Flat panels are sprayed on a lift-off tray that turns on a spindle. This part is the surface they lie on. X and Y are from the spindle's axis.

- It is welded on top of a frame of 8 mm round bar, 550 mm along X and 325 mm along Y over the outside.
- Two upright lugs on the machine stand just outside the frame's ends, from X = 275.5 to 279.5 mm on both sides, 24 mm wide about Y = 0. They rise past this part's level and must keep the tray from sliding along Y by more than about 2 mm.
- The panels measure 470 x 315 mm, and the load is up to 20 kg, spread out.
- Overspray should fall through.
- It must earth the work and stand scraping.
- Nothing may reach more than 400 mm from the axis.
- 120 are made a year.

The lugs stand outside the frame's ends, so only this surface can use them to stop the tray along Y. It therefore runs on past the frame to 660 mm, and the lugs come up through two of its openings.

The openings are 28 mm square at 34 mm pitch, with one row on the centre line. Each 24 mm lug has 2 mm of play on either side there. About two thirds of the gridded area is open to overspray.

It is laser-cut from 2 mm S355 in one piece, 323 mm wide, so its long edges lie on the frame's bars. The bars between openings are 6 mm wide. With 20 kg spread out, the sixteen that cross the frame see about 120 MPa. The rounded corners reach 364 mm from the axis.

The model, in FreeCAD:

```python
"""Tray mesh."""

import FreeCAD as App
import Part
from FreeCAD import Vector

TRAY_W = 325
MESH_L, MESH_T, MESH_PITCH, MESH_BAR = 660, 2, 34, 6

width = TRAY_W - 2
mesh = Part.makeBox(MESH_L, width, MESH_T, Vector(-MESH_L / 2, -width / 2, 0))
corners = [e for e in mesh.Edges if abs(e.BoundBox.ZLength - MESH_T) < 0.01]
mesh = mesh.makeFillet(10, corners)

nx, ny = MESH_L // MESH_PITCH, TRAY_W // MESH_PITCH
opening = MESH_PITCH - MESH_BAR
holes = []
for i in range(nx):
    for j in range(ny):
        x = (i - (nx - 1) / 2) * MESH_PITCH
        y = (j - (ny - 1) / 2) * MESH_PITCH
        holes.append(Part.makeBox(opening, opening, MESH_T + 2,
                                  Vector(x - opening / 2, y - opening / 2, -1)))

result = mesh.cut(Part.makeCompound(holes))
Part.show(result)
```
